A metal cage for two SFP+ modules pokes through a card's bracket, and the gap between them leaks radio noise. This part must earth the cage to the bracket along its top and sides, and also touch the modules inside. The cage is 30 wide and 9.45 high with 0.25 walls. Measured back from its mouth, the 0.86 thick bracket is centred at x 2.9, and its window stands 0.55 off the cage all round. The bracket is pushed on from the mouth. Notches 0.4 deep in the mouth's edge, 28.7 wide on the roof and from z 2.55 to 8.45 on the sides, let the part wrap round without blocking the modules' stop. Inside, a partition 1.5 wide stands in the middle, its top 0.4 below the roof over the first 1 behind the mouth and up to the roof from there on, and modules of 13.55 x 8.55 slide in bays of 14 x 8.95. Roof vents begin at x 12.4. It can be spot-welded to the cage; 20,000 a year.

Contact on both sides of a wall, with little drag, calls for thin springy foil: phosphor bronze, 0.07 thick, stamped at 45° to the strip and nickel-plated.

Each leaf starts at a band behind the bracket, arches 0.9 above the wall, hooks round the mouth and arches again inside. The window leaves 0.55, so the arch is squeezed 0.35, for an estimated 0.24 N per mm of width. Since the leaf runs unbroken round the mouth, the bracket meets a ramp and cannot catch an end.

The roof has five leaves and each side two, with 0.3 slits between them. Inside, the two widest are split into three fingers each, which follow a module better than one broad leaf. The middle one is parted by 2.1 to clear the partition. Fingers stand 0.45 into the bay.

Four small tabs on the band take the roof's spot welds. The hook carries both squeezes at once and takes a slight set at the ends of the tolerances.

The model, in FreeCAD:

```python
"""EMI spring collar. Band round the cage's roof and sides, with leaves that press on the bracket and on the modules."""

from math import copysign, radians, tan
import FreeCAD as App
import Part
from FreeCAD import Vector

KEY_X = 57.15
BRACKET_T = 0.86
BRACKET_X = KEY_X - 59.05 + BRACKET_T
BAY_W = 14
BAY_H = 8.95
BAY_PITCH = 15.5
CAGE_X, STRIP_T, STRIP_R, SLIT = -4.5, 0.25, 0.25, 0.3
TILT = 1.5
BAYS = (-BAY_PITCH / 2, BAY_PITCH / 2)
CAGE_W, CAGE_H = BAY_PITCH + BAY_W + 2 * STRIP_T, BAY_H + 2 * STRIP_T
ROOF_Z = CAGE_H - STRIP_T / 2
VENT_SPREAD = 4.2
COLLAR_L, CLIP_Y, CLIP_W, WELD_TAB = 9.8, 3.5, 1.2, 0.9
FOIL_T, ARCH_ROOT, ARCH_RISE = 0.07, 8.5, 0.9
CREST_X = BRACKET_X - BRACKET_T / 2 - CAGE_X - CAGE_H / 2 * tan(radians(TILT))
HOOK_X, HOOK_H, HOOK_NOTCH = 0.2, 0.4, 0.4
FINGER_ROOT, FINGER_TIP, FINGER_IN, FINGER_PITCH = 0.7, 8, 0.45, 3.4
SIDE_Z0 = 2.7
SIDE_Z1 = 8.3


def strip(points, t, r):
    """Section of a strip t thick along the corners of its middle line, bent at inside radius r."""
    pts = [Vector(x, y, 0) for x, y in points]
    dirs = [(b - a).normalize() for a, b in zip(pts, pts[1:])]
    normals = [Vector(-d.y, d.x, 0) for d in dirs]
    radius = r + t / 2

    # middle line as (point, normal): start, then three points per bend, then end
    line = [(pts[0], normals[0])]
    for p, d0, d1, n0, n1 in zip(pts[1:], dirs, dirs[1:], normals, normals[1:]):
        setback = radius * tan(d0.getAngle(d1) / 2)
        to_centre = copysign(radius, d0.cross(d1).z)
        start, n_mid = p - d0 * setback, (n0 + n1).normalize()
        middle = start + n0 * to_centre - n_mid * to_centre
        line += [(start, n0), (middle, n_mid), (p + d1 * setback, n1)]
    line.append((pts[-1], normals[-1]))

    left = [p + n * (t / 2) for p, n in line]
    right = [p - n * (t / 2) for p, n in reversed(line)]
    edges = []
    for side, other in ((left, right), (right, left)):
        for i in range(1, len(side) - 1, 3):
            edges.append(Part.LineSegment(side[i - 1], side[i]).toShape())
            edges.append(Part.Arc(side[i], side[i + 1], side[i + 2]).toShape())
        edges.append(Part.LineSegment(side[-2], side[-1]).toShape())
        edges.append(Part.LineSegment(side[-1], other[0]).toShape())
    return Part.Face(Part.Wire(edges))


def emi_leaf(wall):
    """Section of a leaf, from the outer face of a wall: it arches under the bracket, hooks round the mouth and arches again inside the bay."""
    t = FOIL_T
    return strip([(ARCH_ROOT + SLIT, t / 2), (ARCH_ROOT, t / 2), (CREST_X, ARCH_RISE - t / 2), (HOOK_X, -t / 2), (HOOK_X, -HOOK_H),
                  ((HOOK_NOTCH + FINGER_TIP) / 2, t / 2 - wall - FINGER_IN), (FINGER_TIP, -wall - t)], t, 2 * t)


t, gap = FOIL_T, CLIP_W / 2 + SLIT
top, side_y, corner = CAGE_H + t / 2, (CAGE_W + t) / 2, CAGE_W / 2 - STRIP_T - STRIP_R - SLIT
roof = [(-corner, -CLIP_Y - gap), (gap - CLIP_Y, CLIP_Y - gap), (CLIP_Y + gap, corner)]
roof += [(y - CLIP_W / 2, y + CLIP_W / 2) for y in (-CLIP_Y, CLIP_Y)]
side_w = (SIDE_Z1 - SIDE_Z0 - SLIT) / 2

band = strip([(-side_y, SIDE_Z0), (-side_y, top), (side_y, top), (side_y, SIDE_Z0)], t, STRIP_T + STRIP_R)
band.Placement = App.Placement(Vector(ARCH_ROOT + SLIT, 0, 0), App.Rotation(Vector(1, 1, 1), 120))
collar = band.extrude(Vector(COLLAR_L - ARCH_ROOT - SLIT, 0, 0))

roof_leaves = []
for y0, y1 in roof:
    leaf = emi_leaf(STRIP_T)
    leaf.Placement = App.Placement(Vector(0, y1, CAGE_H), App.Rotation(Vector(1, 0, 0), 90))
    roof_leaves.append(leaf.extrude(Vector(0, y0 - y1, 0)))
collar = collar.multiFuse(roof_leaves)

# inside, the wide leaves are slit into fingers and the middle one clears the divider
finger_y = (CLIP_Y + gap + corner) / 2
slits = [(0, BAY_PITCH - BAY_W + 2 * SLIT)]
slits += [(y + dy, SLIT) for y in (-finger_y, finger_y) for dy in (-FINGER_PITCH / 2, FINGER_PITCH / 2)]
for y, w in slits:
    collar = collar.cut(Part.makeBox(FINGER_TIP, w, 2 * ROOF_Z, Vector(FINGER_ROOT, y - w / 2, -ROOF_Z)))

side_leaves = []
for side in (-1, 1):
    for z in (SIDE_Z0, SIDE_Z1 - side_w):
        leaf = emi_leaf(STRIP_T)
        leaf.Placement = App.Placement(Vector(0, side * CAGE_W / 2, z), App.Rotation(Vector(1, 0, 0), 0 if side > 0 else 180))
        side_leaves.append(leaf.extrude(Vector(0, 0, side_w)))

weld_tabs = []
tab_r = WELD_TAB / 2
tab_x = COLLAR_L + tab_r
for y in [y + dy for y in BAYS for dy in (-VENT_SPREAD, VENT_SPREAD)]:
    a, b = Vector(tab_x, y + tab_r, CAGE_H), Vector(tab_x, y - tab_r, CAGE_H)
    sides = Part.makePolygon([a, Vector(COLLAR_L, y + tab_r, CAGE_H), Vector(COLLAR_L, y - tab_r, CAGE_H), b])
    end = Part.Arc(b, Vector(tab_x + tab_r, y, CAGE_H), a).toShape()
    weld_tabs.append(Part.Face(Part.Wire(sides.Edges + [end])).extrude(Vector(0, 0, t)))

collar = collar.multiFuse(side_leaves + weld_tabs).removeSplitter()

result = collar
Part.show(result)
```
